Fifteen small rollers press a robot's track belt to the ground. Design what carries them and helps to guide the belt.

Datum: x from mid-length, z outboard from the side frame's face, h up from the belt's inner running face.

- Frame: 10 mm thick at its ribs and at the 8.8 mm bosses round its holes for M4 x 16 screws, at x ±50 and ±130, h 13.8. Elsewhere it is pocketed from inboard to a 1 mm skin.
- Rollers: 20 mm pitch from x -140 to 140, axes at h 8.5, inboard faces at z 33. Each turns on a screw with a 4 mm shoulder, 20 long, whose head seats at z 44.5, and an M3 thread 4.5 long.
- Belt: a guide rib 4 wide and 5 high, centred at z 30, to be held from inboard. Inboard of it are teeth 2.5 high. Stair edges can lift belt and teeth just beyond the end rollers.
- A battery lies above h 20.
- Load: 150 N upward on any roller, at z 38.6.
- Outdoors, in grit. 500 a year.

One bar, milled from 7075 and hard-anodised, does both jobs. It is 298 long, 7.5 wide and 10 high. Its outboard face runs 0.5 mm from the belt's rib, and its foot 0.5 mm above the teeth. Each end rises 4.6 mm on a 30 degree ramp, because a square end would catch lifted teeth. The side face also tapers 1 mm there, to lead the rib in.

Fifteen lugs, 7 mm wide, reach out over the rib with 0.4 mm clearance. They hold each screw's shoulder 8.2 mm deep, so the roller's load doesn't fall on the M3 thread.

The underside of each end lug and its outer fillet rise at 30 degrees too, from 0.8 mm outside the screw's axis. A square lower edge would meet the rib once a stair edge lifts the belt beyond the end roller by more than about 6 degrees, and at 30 degrees they would overlap by up to 1.3 mm, at the outer fillet. The slope clears the rib by at least 0.3 mm at any lift up to 30 degrees, and still leaves 1.1 mm of wall round the bore.

Four posts, 8 wide and 13 high, stand on the frame. If one takes the whole load, the moment is 150 x 38.6 = 5800 N mm, which is 26 MPa at its root. The frame's boss backs the post only to 4.4 mm above the screw, so the M4 screw sees 5800 / 4.4, or about 1.3 kN. Midway between posts 100 mm apart, the bar sees about 30 MPa in bending.

CAD program (CadQuery, mm):

```python
"""Roller rail.

X runs from mid-length, Y up from the frame screws' axes (h 13.8) and Z outboard from the frame's face.
Sizes named ..._U and ..._V are places rearward of and above the robot's front axle, and ..._W distances from its middle plane.
"""

import math
import cadquery as cq

SIDES = (1, -1)
BAND = 2
MAIN_R = 82
NOSE_W = 106
FRAME_T = 10
FRAME_W = NOSE_W + FRAME_T
ROLLER_D, ROLLER_B, ROLLER_W, ROLLER_PLAY = 17, 14, 149, 0.3
ROLLER_SCREW = (4, 20, 3, 4.5, 7, 2.2)
ROLLER_RECESS = 2.8
ROLLERS_U = [115 + 20 * k for k in range(15)]
ROLLER_V = -MAIN_R + BAND + ROLLER_D / 2
ROLLER_HEAD_W = ROLLER_W + ROLLER_B - ROLLER_RECESS + ROLLER_PLAY
RAIL_V, RAIL_TOP, RAIL_H, RAIL_POSTS = -66.2, 6, 13, (125, 205, 305, 385)
RAIL_BAR_W, RAIL_BAR_V = (136, 143.5), (-77, -67)  # the bar guides the belt's rib from inboard, the rollers from outboard
RAIL_RAMP, RAIL_RAMP_ANGLE = 8, 30  # the bar's ends rise clear of the belt's teeth where a stair's edge lifts them
LUG_B, LUG_V = 7, -74.6  # a lug over the rib holds each roller screw's shoulder
LUG_RAMP_START = 0.8  # outside the end screws' axes, where the end lugs' undersides begin to rise clear of the lifted rib
COARSE = {2.5: 0.45, 3: 0.5, 4: 0.7, 5: 0.8, 6: 1, 8: 1.25, 12: 1.5, 16: 1.5, 20: 1.5, 22: 1}  # from M12 on, fine threads


def tap_tool(d, depth):
    """Blind threads, with the tap drill running on below them."""
    core = d - COARSE[d]
    end = depth + 1.6 * COARSE[d]
    tip = end + core / 2 * math.tan(math.radians(20))
    profile = [(0, 0), (d / 2, 0), (d / 2, depth), (core / 2, depth), (core / 2, end), (0, tip)]
    return cq.Workplane("XZ").polyline(profile).close().revolve(360, (0, 0, 0), (0, 1, 0))


RAIL_U = (ROLLERS_U[0] + ROLLERS_U[-1]) / 2

(z0, z1), reach, half = (w - FRAME_W for w in RAIL_BAR_W), ROLLER_W - ROLLER_PLAY - FRAME_W, ROLLERS_U[-1] - RAIL_U + 9
posts, rollers = ([u - RAIL_U for u in places] for places in (RAIL_POSTS, ROLLERS_U))
bar, top = [(-half, z0), (half, z0), (half, z1 - 1), (half - RAIL_RAMP, z1), (RAIL_RAMP - half, z1), (-half, z1 - 1)], RAIL_BAR_V[1] - RAIL_V
sole, rise = RAIL_BAR_V[0] - RAIL_V, RAIL_RAMP * math.tan(math.radians(RAIL_RAMP_ANGLE))
lug_sole, lug_ramp = LUG_V - RAIL_V, rollers[-1] + LUG_RAMP_START
lug_rise = (half - lug_ramp) * math.tan(math.radians(RAIL_RAMP_ANGLE))


def bar_slice(height):
    """The bar's outline, extruded down from its top."""
    return cq.Workplane("XZ", origin=(0, top, 0)).polyline(bar).close().extrude(height)


def ramp(points):
    return cq.Workplane("XY").polyline(points).close().extrude(reach)


lug_h = RAIL_BAR_V[1] - LUG_V
part = (
    bar_slice(lug_h)
    .pushPoints([(x, (z0 + reach) / 2) for x in rollers])
    .rect(LUG_B, reach - z0)
    .extrude(lug_h)
    .edges("|Y")
    .filter(lambda e: abs(e.Center().z - z1) < 1 and abs(e.Center().x) < half - 3)
    .fillet(3.2)
)
for s in SIDES:  # the end lugs' slopes; the bar is added after them, so that its side face stays whole
    part = part.cut(ramp([(s * lug_ramp, lug_sole), (s * half, lug_sole), (s * half, lug_sole + lug_rise)]))

part = part.union(bar_slice(RAIL_BAR_V[1] - RAIL_BAR_V[0]))

foot_h = top + RAIL_H - RAIL_TOP
feet = (
    bar_slice(foot_h)
    .pushPoints([(x, z1 / 2) for x in posts])
    .rect(8, z1)
    .extrude(foot_h)
    .edges("|Y")
    .filter(lambda e: abs(e.Center().z - z0) < 0.01 and abs(e.Center().x) < half - 1)
    .fillet(5.2)
)
part = part.union(feet)

part = part.union(
    cq.Workplane("XZ", origin=(0, RAIL_TOP, 0))
    .pushPoints([(x, z1 / 2) for x in posts])
    .rect(8, z1)
    .extrude(RAIL_H)
)

for s in SIDES:
    part = part.cut(ramp([(s * (half - RAIL_RAMP), sole), (s * half, sole), (s * half, sole + rise)]))

thread = tap_tool(4, 8)
for x in posts:
    part = part.cut(thread.translate((x, 0, 0)))

result = (
    part.copyWorkplane(cq.Workplane("XY", origin=(0, 0, reach)))
    .pushPoints([(x, ROLLER_V - RAIL_V) for x in rollers])
    .cboreHole(3, ROLLER_SCREW[0], reach + FRAME_W - ROLLER_HEAD_W + ROLLER_SCREW[1], reach - z0 + 1)
)
```
